Where a 3 mm fibre cable leaves a metal plug, this part eases its bend, down to a 30 mm radius. On the cable's axis, measured back from the plug's rear face, the plug has a 6 mm round opening through a 1 mm wall. In front of that wall is a space 1.8 mm long and 11.9 mm wide, with a floor 2.1 mm below the axis, in which the 6 mm round continues as a trough. A brass barrel on the cable reaches from 2.7 mm in front of the rear face to 2.3 mm behind it, 4 mm thick and 3.7 mm over its last 3.5 mm. A pull strap surrounds the cable with an opening 10 mm wide, from 9 to 29 mm back. The case runs at 0 to 70 °C, and 200,000 pieces are needed each year.

A sleeve of even stiffness would only move the sharp bend to its own end. This one is soft TPE and grows weaker toward the tip: 6 mm thick for the first 8 mm, then tapering to 4.6 mm at 30 mm. Six rows of slots, 0.8 mm wide and each a quarter turn from the last, free the rear half to bend in every direction. They close only at about 17 mm radius, so the boot guides the cable but does not block a bend tighter than 30 mm.

A flange 9 mm wide and 1.5 mm thick sits just inside the plug's rear wall and cannot pass the 6 mm opening. It is only 3.8 mm high, to stay above the floor.

The bore is 3.5 mm over the barrel, which stretches it, and narrows to 3 mm at the tip. It is moulded over a core pin that draws out at the flange end.

CAD program (FreeCAD, mm):

```python
"""Boot. x runs along the cable's axis into the plug; its zero is 2.8 mm in front of the plug's rear face."""

import FreeCAD as App
import Part
from FreeCAD import Vector

HEAD_L = 10
WALL = 1
RIB_X = -7.2  # front end of the space inside the rear wall, when the plug's rear face is at -HEAD_L
CABLE_D = 3
BOOT_L, BOOT_D, BOOT_STRAIGHT, BOOT_TIP = 30, 6, 8, 4.6
SLOT_X, SLOT_PITCH, SLOTS, SLOT_W, SLOT_WEB = 15.4, 2.6, 6, 0.8, 2
FLANGE_T, FLANGE_W, FLANGE_H, BOOT_BORE = 1.5, 9, 3.8, 3.5
BARREL_L = 5
NECK_L = 1.2
ANCHOR_X = RIB_X + (WALL - NECK_L) / 2 - BARREL_L
BOOT_END = -HEAD_L - BOOT_L - RIB_X
SIDES = (1, -1)
X_AXIS = Vector(1, 0, 0)


def boot_bore():
    """The bore, which runs out at both ends: stretched over the brass barrel, then on the jacket."""
    step, past = ANCHOR_X - RIB_X - 0.1, 15
    jacket_r = CABLE_D / 2 + 0.15
    return Part.makeCylinder(BOOT_BORE / 2, past - step, Vector(step, 0, 0), X_AXIS).multiFuse([
        Part.makeCone(jacket_r, BOOT_BORE / 2, 1, Vector(step - 1, 0, 0), X_AXIS),
        Part.makeCone(CABLE_D / 2, jacket_r, step - 1 - BOOT_END, Vector(BOOT_END, 0, 0), X_AXIS),
        Part.makeCylinder(CABLE_D / 2, past, Vector(BOOT_END - past, 0, 0), X_AXIS),
    ])


face = -HEAD_L - RIB_X
taper_x = face - BOOT_STRAIGHT
straight = Part.makeCylinder(BOOT_D / 2, -0.15 - taper_x, Vector(taper_x, 0, 0), X_AXIS)
taper = Part.makeCone(BOOT_TIP / 2, BOOT_D / 2, taper_x - BOOT_END, Vector(BOOT_END, 0, 0), X_AXIS)
flange = Part.makeBox(FLANGE_T, FLANGE_W, FLANGE_H, Vector(-0.15 - FLANGE_T, -FLANGE_W / 2, -FLANGE_H / 2))
flange = flange.makeFillet(0.8, [e for e in flange.Edges if e.BoundBox.XLength > FLANGE_T / 2])
boot = straight.multiFuse([taper, flange]).removeSplitter().cut(boot_bore())

for k in range(SLOTS):  # pairs of slots, each a quarter turn from the last
    x = face - SLOT_X - k * SLOT_PITCH
    for s in SIDES:
        z = s * (SLOT_WEB + BOOT_D) / 2
        slot = Part.makeBox(SLOT_W, BOOT_D, BOOT_D, Vector(x - SLOT_W / 2, -BOOT_D / 2, z - BOOT_D / 2))
        boot = boot.cut(slot.rotated(Vector(0, 0, 0), X_AXIS, 90 * k))

result = boot.removeSplitter()
Part.show(result)
```
